Requirements for the last piece of a robot arm, which joins its final reducer to whatever tool the owner fits:

- Tool side: ISO 9409-1-100-6-M8. That is 125 mm outside, a 63 H7 recess, six M8 threads on 100 mm, and an 8 H7 dowel hole on the same circle, midway between two threads.
- Reducer side: a rotating carrier 99.96 mm across, its face 18 mm behind the tool face. It has six M8 threads on 84 mm, and an 8 mm dowel hole on that circle, midway between two of them.
- The reducer's fixed case, 122 mm across, begins 4 mm behind the carrier's face.
- The reducer's grease must be able to leave through the middle, with an M10 plug.
- Load: 45 kg, with its centre 250 mm from the middle of the tool face; 480 N·m of twist at peak.
- Tools are changed often. Wet, dusty surroundings. 400 a year.

Two bolt circles only 8 mm apart in radius have to share one disc. I turn the carrier's circle 15° from the tool's threads, which leaves about 3 mm of metal between a thread and the nearest counterbore.

The disc is turned from C45, whose threads outlast aluminium ones under frequent tool changes, and then blackened. It is 21 mm thick. A recess 100 mm wide and 3 deep centres it on the carrier, and its rim stops 1 mm short of the fixed case.

The carrier's screws sit in counterbores 9 mm deep, so their 8 mm heads stay below the tool face, with 9 mm of steel under them. At 25 kN each and a friction of 0.15 they hold 6 × 25 × 0.15 × 42 = 945 N·m, against 480. The 63 mm recess is 6 deep, and the 12 mm floor behind it takes the M10 plug.

The model, in CadQuery:

```python
"""Tool flange."""

import math
import cadquery as cq

HAND = 175
LEAD = 0.5  # lead-in chamfer
PITCH = {3: 0.5, 4: 0.7, 5: 0.8, 6: 1, 8: 1.25, 10: 1.5, 12: 1.75, 16: 2, 20: 2.5}
CLEARANCE = {3: 3.4, 4: 4.5, 5: 5.5, 6: 6.6, 8: 9, 10: 11, 12: 13.5, 16: 17.5, 20: 24}
COUNTERBORE = {4: 8.5, 5: 9.5, 6: 11, 8: 14.5, 10: 18, 12: 20, 16: 26, 20: 42}
DOWEL_D = 8
DOWEL_L = 16


def polar(r, angle):
    return r * math.cos(math.radians(angle)), r * math.sin(math.radians(angle))


J6_SEAT = 157
SEAT_Z = J6_SEAT - HAND
RIM_Z = SEAT_Z - 3
FLOOR_Z = -6
OUTER_R = 125 / 2
CARRIER_R = 100 / 2
PILOT_R = 63 / 2
FLANGE_DOWEL = polar(50, 90)


def tap_drill(m):
    return round(m - PITCH[m] + 0.001, 1)


def cutter(d, depth, drill_d, deep, point=140):
    """The metal that a tapped or reamed hole takes away, with its mouth at the origin."""
    tip = deep + drill_d / 2 / math.tan(math.radians(point / 2))
    return (
        cq.Workplane("XZ")
        .polyline([(0, 0), (d / 2, 0), (d / 2, -depth), (drill_d / 2, -depth), (drill_d / 2, -deep), (0, -tip)])
        .close()
        .revolve(360, (0, 0), (0, 1))
    )


# turned blank, with a lead-in on each edge
body = (
    cq.Workplane("XZ")
    .polyline([
        (0, SEAT_Z),
        (CARRIER_R + LEAD, SEAT_Z),
        (CARRIER_R, SEAT_Z - LEAD),
        (CARRIER_R, RIM_Z + LEAD),
        (CARRIER_R + LEAD, RIM_Z),
        (OUTER_R - LEAD, RIM_Z),
        (OUTER_R, RIM_Z + LEAD),
        (OUTER_R, -LEAD),
        (OUTER_R - LEAD, 0),
        (PILOT_R + LEAD, 0),
        (PILOT_R, -LEAD),
        (PILOT_R, FLOOR_Z + LEAD),
        (PILOT_R + LEAD, FLOOR_Z),
        (0, FLOOR_Z),
    ])
    .close()
    .revolve(360, (0, 0), (0, 1))
)

# sunk screws into the reducer's carrier, and the grease way in the middle
body = (
    body.copyWorkplane(cq.Workplane("XY"))
    .polarArray(84 / 2, 45, 360, 6)
    .cboreHole(CLEARANCE[8], COUNTERBORE[8], 9)
    .copyWorkplane(cq.Workplane("XY"))
    .pushPoints([(0, 0)])
    .hole(10)
)

# tapped holes for the tool
tap_depth = 25 - 14 + 2.2 * PITCH[8]
tap = cutter(8, tap_depth, tap_drill(8), tap_depth + 1.6 * PITCH[8])
for k in range(6):
    body = body.cut(tap.translate((*polar(100 / 2, 60 * k), 0)))

# dowel holes, one on the tool's side and one on the reducer's
dowel_depth = DOWEL_L / 2 + 0.5
dowel_hole = cutter(DOWEL_D, dowel_depth, DOWEL_D - 0.3, dowel_depth + 1)
body = body.cut(dowel_hole.translate((*FLANGE_DOWEL, 0)))
body = body.cut(
    dowel_hole.rotate((0, 0, 0), (1, 0, 0), 180).translate((*polar(84 / 2, 135), SEAT_Z))
)

result = body
```
